This pin carries a rope sheave in a steel fork. The worst pull is 3.4 kN, square to the pin and always from the same side.

Take the fork's middle as datum. The cheeks' inner faces are at 11.2 mm on each side and the near cheek's outer face is at 18 mm; the far cheek ends at 18 mm in one fork and 20.2 in the other. Both cheeks have 12.0 mm holes, and the near one is chamfered at its entry. Between them, the sheave's two bearings sit on sleeves with a 12.1 mm bore, centred 4.5 mm to each side.

The pin must not turn or creep, and the fitter pushes it in from the near side without measuring. On that side there are 3.2 mm of room, 17 mm across. There are two forks in each machine, so plan for 160 a year.

A press fit holds the pin without clips or screws, for which there is hardly room. The shank is ground to 12.03 mm, tight in the 12.0 mm holes and still free in the 12.1 mm sleeves.

Each cheek takes 1.7 kN. From the cheek's middle to the bearing's middle is 14.6 - 4.5 = 10.1 mm, so the bending moment is 17 N m and the stress about 100 MPa. C45 carries that without hardening, as the pin doesn't turn in anything.

The shank is 36 mm long, so it ends flush with the far cheek in one fork and 2.2 mm inside it in the other. A head, 16 mm across and 2 mm high, stops on the near cheek, so the press depth sets itself, and it stays inside the room there. The other end has a 1 mm chamfer to find both holes. The pin is turned from bar, parted off, ground and blackened.

CAD program (OpenSCAD, mm):

```openscad
// Sheave pin. Pressed in until its head stops it.

$fn = 96;

pin_d = 12;
pin_l = 36;
pin_head = [16, 2];  // diameter, height
pin_fit = 0.03;

pin_chamfer = 1;
head_chamfer = 0.5;

d = pin_d + pin_fit;
half = pin_l / 2;
top = half + pin_head[1];

rotate_extrude()
    polygon([
        [0, -half],
        [d / 2 - pin_chamfer, -half],
        [d / 2, -half + pin_chamfer],
        [d / 2, half],
        [pin_head[0] / 2, half],
        [pin_head[0] / 2, top - head_chamfer],
        [pin_head[0] / 2 - head_chamfer, top],
        [0, top]
    ]);
```
